Each stator slot of a 200 V servo motor needs a closure that keeps its coil off the slot's mouth. 72,000 a year.

Take the slot's inner floor, 38.7 mm from the motor's axis, as datum. The mouth there is 2.6 wide. The slot is lined with 0.25 mm film, starting 0.3 above the floor; between the film's faces it is 6.05 wide at the floor, and each side leans outwards by 7.5°. The core is 64 long and the film stands 2 mm out at each end. The closure goes in endways after the coil of 0.75 mm wire, and beyond the core the coil's ends leave only 3.8 mm above the floor. From copper to iron there must be at least 3 mm of surface path. Varnish then fills the slot, which may reach 130 °C.

A flat strip would leave copper close to the bare iron at the film's edge. A U-shaped one laps the film instead: its legs rise 3.6 mm from the floor, so the path from the copper, down behind a leg and round the film's edge, is about 3.5 mm. The legs can't be much taller, since the coil ends leave 3.8.

The section is constant, so it is drawn polyester profile sawn to 70 mm, 6 mm longer than the core. PET bears 130 °C and costs little. The wall is 0.5 mm, with 0.4 mm inside radii at the bends. The legs lean 7.5° like the slot and have 0.01 mm of play to the film, so the U is trapped by the slot's shape and only has to slide in endways. Varnish fixes it.

The slot's ends set the length. Standing only 2 mm out of the core, U and film would miss the 3 mm of surface path: it would be 2 + 0.5 = 2.5 mm round the end of the U and 2 + 0.25 = 2.25 mm round the end of the film. So the U stands 3 mm out at each end, which gives 3 + 0.5 = 3.5 mm. The film's designer is asked to lengthen the film from 68 to 70 mm too, which gives 3 + 0.25 = 3.25 mm. The coil's ends begin 2.5 mm from the core, where the longer film would run into them, so the coil's designer is asked to move them out by 1 mm. Until both are done, the path round the film's end stays at 2.25 mm and misses the 3 mm.

The model, in build123d:

```python
"""Slot wedge. The origin is on the motor's axis, so the slot's floor lies at x = 38.7; z runs along the slot from the wedge's end."""

import math
from build123d import *

SHEET = 0.5
SHEETS = 128
STACK = SHEET * SHEETS
SLOTS = 24
SLOT_ANGLE = 360 / SLOTS
TOOTH_W = 3.6
SLOT_FROM = 38.7
SLOT_TO = 50.5
LINER_T = 0.25
LINER_CUFF = 3  # the wedge stands this far out of the core: 3.5 of creepage round its end; the liner, now 2 out, must follow for 3.25 round its own
WEDGE_T, WEDGE_BEND, WEDGE_LEG = 0.5, 0.4, 3.6  # a U inside the liner: 3.5 of creepage from copper to iron behind its legs
FLANK = math.radians(SLOT_ANGLE / 2)
SLOT_CENTRE = (SLOT_TO + TOOTH_W / 2) / (1 + math.sin(FLANK))  # of the slot's round bottom
SLOT_ROUND = SLOT_TO - SLOT_CENTRE
LINER_LEN = STACK + 2 * LINER_CUFF
WEDGE_INSET = LINER_T + 0.01


def half_slot(inset, x):
    """Half the width between the flanks of a slot."""
    return x * math.tan(FLANK) - (TOOTH_W / 2 + inset) / math.cos(FLANK)


def slot(inset, start, corner=0):
    """A slot between parallel teeth, along +x from x = start, with a round bottom."""
    radius = SLOT_ROUND - inset
    x, y, narrow = SLOT_CENTRE - radius * math.sin(FLANK), radius * math.cos(FLANK), half_slot(inset, start)
    with BuildSketch() as plan:
        with BuildLine():
            Polyline((x, y), (start, narrow), (start, -narrow), (x, -y))
            ThreePointArc((x, -y), (SLOT_TO - inset, 0), (x, y))
        make_face()
        if corner:
            fillet(plan.vertices().group_by(Axis.X)[0], corner)
    return plan.sketch


with BuildPart() as wedge:
    with BuildSketch():
        add(slot(WEDGE_INSET, SLOT_FROM, WEDGE_BEND + WEDGE_T))
        add(slot(WEDGE_INSET + WEDGE_T, SLOT_FROM + WEDGE_T, WEDGE_BEND), mode=Mode.SUBTRACT)
        with Locations((SLOT_FROM + WEDGE_LEG, 0)):
            Rectangle(SLOT_TO, SLOT_TO, align=(Align.MIN, Align.CENTER), mode=Mode.SUBTRACT)
    extrude(amount=LINER_LEN)

result = wedge.part
```
